A gear frame stands on an aluminium transom at two places, and its shaft has to line up with bearings to either side. Bar and boring tolerances leave it 0.3 to 0.8 mm low. Design the packing that goes under each place, 400 a year.

Each place is an upright plate, 10 mm thick, with an angle foot that reaches 20 mm from the plate's face. Both are 60 mm wide. Two M6 screws go down through the foot, 12.5 mm from the plate's face and 22 mm either side of the middle. The fitter finds the right thickness by trial, so he must be able to swap the packing with the screws only slackened. On the foot's side the transom is clear. Damp air.

The fitter has to try several thicknesses, so the shape must be cheap to repeat. It is a flat blank, laser cut from 304 strip, and the same cutting program serves every thickness from 0.3 to 0.8 mm; 0.5 mm is the nominal one. Stainless stands the damp.

The shim is 40 × 60 mm. 30 mm of its length lie under plate and foot together, so neither hangs free when the screws are tight.

Two slots, 6.6 mm wide, start at the screws and run out through the edge under the plate. With the screws slackened, the shim pulls straight out on the foot's side, where the transom is clear. Its outer corners have a 1 mm radius for the fingers. The other 10 mm stand out past the foot as a grip: a 30 mm shim would end flush with the foot, 20 mm from the plate's face, and leave the fitter nothing to take hold of.

The part in build123d (millimetres):

```python
"""Shim. Lies under a plate and its foot, and slides out past the slackened screws."""

from build123d import *

CLEAR = {4: 4.5, 5: 5.5, 6: 6.6}  # ISO 273 clearance holes
FLAT_W, FLAT_T = 60, 10  # the bar of all plates
BOLT_Y = 22
SHIM_T = 0.5  # nominal; picked from 0.3 to 0.8 to bring the frame's shaft in line with the bearings to either side
ANGLE_L = 20
ANGLE_BOLT_X = 12.5
GRIP_L = 10  # stands out past the foot, to pull the shim by
SIDES = (-1, 1)


def both_halves(points):
    """An outline and its mirror image below it."""
    return [*points, *[(y, -z) for y, z in reversed(points)]]


with BuildPart() as shim:
    with BuildSketch() as flat:
        Polygon(*both_halves([(ANGLE_L + GRIP_L, FLAT_W / 2), (-FLAT_T, FLAT_W / 2)]), align=None)
        fillet(flat.vertices(), 1)
        with Locations([(0, side * BOLT_Y) for side in SIDES]):
            SlotCenterToCenter(2 * ANGLE_BOLT_X, CLEAR[6], mode=Mode.SUBTRACT)
    extrude(amount=SHIM_T)

result = shim.part
```
